Each rear damper of the sweeper pushes up against the frame at a point between two members, and something has to bridge them there.

Measure from the centre of the damper's upper pin. The main rail, an upright mild steel tube of 31.75 × 50.8 × 3.2 mm centred on the pin's height, has its inner face 69.3 mm outboard. A 4.8 mm steel side plate has its outer face 29.2 mm inboard; its top is level with the rail's. The damper's bracket is a short steel channel, 41.3 mm wide and 32 mm high, whose back lies 28 mm ahead of the pin and needs a flat seat.

The damper pushes up with 1,500 N at worst. Spray and grit from the wheel reach the area. Two per machine, 200 a year.

The gap is 69.3 + 29.2 = 98.5 mm, so a square-sawn length of tube closes it. I take the rail's own mild steel tube, upright. Its top and underside then lie level with the rail, and no new stock is needed.

The damper acts 28 mm behind the tube's rear face, or 44 mm behind its middle. That makes twist the main load: 1,500 N × 44 mm = 66 N m, about 8 MPa of shear in the closed section. Bending adds only about 5 MPa. The tube is far stronger than needed; stock and flush joints decide the size, not stress.

The 31.75 mm wide tube offers a 50.8 mm high face, flat over 42.8 mm between its rounded corners, on which the 32 mm bracket sits whole. There are no holes to let water in, but the sawn ends are open: each must be welded all round. At the rail the weld also fills the gap, up to 4 mm wide, that the rail's rounded edges leave along the tube's top and underside.

CAD program (build123d, mm):

```python
"""Outrigger."""

"""A sawn length along z, which runs outward from the machine's middle; the damper's pin lies at z = 243, and y is up. Holes are (diameter, z, way): "x" or "y" right through, or "+x", "-x", "+y", "-y" through that wall only."""

from build123d import *

HALF = 385  # half the body's width at the belt seam


def rod(d, start, way, length):
    return Solid.make_cylinder(d / 2, length, Plane(start, z_dir=way))


STANDOFF = 41  # from the outside of a panel to the frame
RAIL = (31.75, 50.8, 3.2)
PLATE = 4.76
RAIL_IN = HALF - STANDOFF - RAIL[0]
HOPPER_GUIDE = 209


def tube_corner(wall):
    return wall + 0.8


def tube_section(size):
    w, h, wall = size
    with BuildSketch() as section:
        RectangleRounded(w, h, tube_corner(wall))
        RectangleRounded(w - 2 * wall, h - 2 * wall, tube_corner(wall) - wall, mode=Mode.SUBTRACT)
    return section.sketch


section = tube_section(RAIL)
start = HOPPER_GUIDE + PLATE
end = RAIL_IN
holes = ()

with BuildPart() as piece:
    extrude(Plane.XY.offset(start) * section, end - start, dir=(0, 0, 1))
    for d, z, way in holes:
        axis = Vector(way[-1] == "x", way[-1] == "y", 0) * (-1 if way[0] == "-" else 1)
        add(rod(d, Vector(0, 0, z) - axis * (50 if len(way) == 1 else 0), axis, 100), mode=Mode.SUBTRACT)

result = piece.part
```
